- Job: the end of a half clamp band that holds a satellite to its launcher. The half pivots here when the band opens.
- Datum: the ring's axis and the band's mid-height. Angles from +X; this half lies at positive Y.
- Strap: 18 high, 2 thick, inner face at radius 322, ending at 175 degrees, with a 6.6 hole at 169 degrees.
- Pivot: an 8 mm pin at (-334, 14), between flat faces 9.1 below and 9.05 above mid-height.
- A post with an M4 thread for the opening spring stands at (-366, 42); the spring pulls 37 N toward -Y.
- Keep clear of the flanges (radius 313), a jaw that ends at 148.5 degrees, an 8 mm stop pin at (-330.4, 46.8), and the opposite half, which mirrors this one at Y = 0.
- Load: 3.2 kN of strap tension. Motion: 10 degrees, once.
- Two a year; launch, then vacuum.

The strap pulls at radius 323 but the pin sits further out, so the piece is bent as well as stretched. The tongue under the strap is 7 mm thick and 18 high. Just beside the eye, the line from strap screw to pin passes about 11 mm from the tongue's middle. That makes 35 N m on 147 mm³, and with the direct pull about 270 MPa. 6061 would be at its yield point; 7075-T6 has nearly twice that.

The outline is one flat profile, milled from plate, with the 8 mm pivot reamed in the same set-up so that it stands square. The M6 hole for the strap's screw goes in from the side. The tail reaches out round the stop pin to the spring's post, 32 mm beyond the pivot in X, where 37 N gives 1.2 N m to swing the band open. At 18 mm high the eye has 0.15 mm of play between its neighbours, so it turns freely. The profile is symmetrical about mid-height, so the same piece, turned over, serves the other half.

The model, in build123d:

```python
"""Band eye."""

from functools import cache
from math import cos, radians, sin
from build123d import *

BAND_R = 322
BAND_H = 18
END_SCREW_ANGLE = 11
GROOVE_R = 315
LUG_TIP = 346
EYE_LAP = 13.5
PIVOT = (-334, 14)
BAND_PIN_D = 8
EYE_TAIL = (-366, 42)
ANCHOR_D = 4


def polar(r, angle):
    return r * cos(radians(angle)), r * sin(radians(angle))


def on(points, z=0):
    return [Pos(x, y, z) for x, y in points]


def radial(r, angle, z=0):
    """A place on a cylinder, facing outward."""
    return Rot(0, 0, angle) * Pos(r, 0, z) * Rot(0, 90, 0)


def holes(places, d, depth):
    """Holes that go in against each place's Z. A hole of a screw's own diameter is tapped."""
    with Locations(*places):
        Cylinder(d / 2, depth, align=(Align.CENTER, Align.CENTER, Align.MAX), mode=Mode.SUBTRACT)


def outline(points, radius=0, plane=Plane.XY):
    """A polygon with all corners rounded; a third number gives a corner a radius of its own."""
    with BuildSketch(plane) as sketch:
        with BuildLine():
            Polyline([p[:2] for p in points], close=True)
        make_face()
        for p in points:
            if r := (p[2] if len(p) > 2 else radius):
                fillet(sketch.vertices().sort_by_distance((p[0], p[1], 0))[0], r)
    return sketch.sketch


def sector(r0, r1, a0, a1):
    with BuildSketch() as sketch:
        with BuildLine():
            CenterArc((0, 0), r0, a0, a1 - a0)
            CenterArc((0, 0), r1, a0, a1 - a0)
            Line(polar(r0, a0), polar(r1, a0))
            Line(polar(r0, a1), polar(r1, a1))
        make_face()
    return sketch.sketch


END_SCREW_ANGLES = [END_SCREW_ANGLE, 180 - END_SCREW_ANGLE]


@cache
def make_band_eye():
    """The strap's rear end on its pivot, with a tail for the spring that opens the band"""
    (x, y), (tail_x, tail_y) = PIVOT, EYE_TAIL
    with BuildPart() as eye:
        with BuildSketch() as plan:
            add(sector(GROOVE_R, BAND_R, 180 - EYE_LAP, 180))
            add(outline([(-GROOVE_R - 2, y - 9), (-GROOVE_R - 2, y + 9), (x - 4, y + 9, 8), (tail_x + 1, tail_y + 10, 5), (tail_x - 10, tail_y - 1, 5), (x - 5, y - 9, 9)]))
            with Locations((0, y - 9)):
                Rectangle(3 * LUG_TIP, 20, align=(Align.CENTER, Align.MAX), mode=Mode.SUBTRACT)
            fillet(plan.vertices().sort_by_distance((-BAND_R + 1, y + 9))[0], 3.5)
        extrude(amount=BAND_H / 2, both=True)
        holes([Pos(x, y, BAND_H / 2)], BAND_PIN_D, BAND_H)
        holes(on([EYE_TAIL], BAND_H / 2), ANCHOR_D, BAND_H)
        holes([radial(BAND_R, END_SCREW_ANGLES[1])], 6, BAND_R - GROOVE_R + 1)
    return eye.part


result = make_band_eye()
```
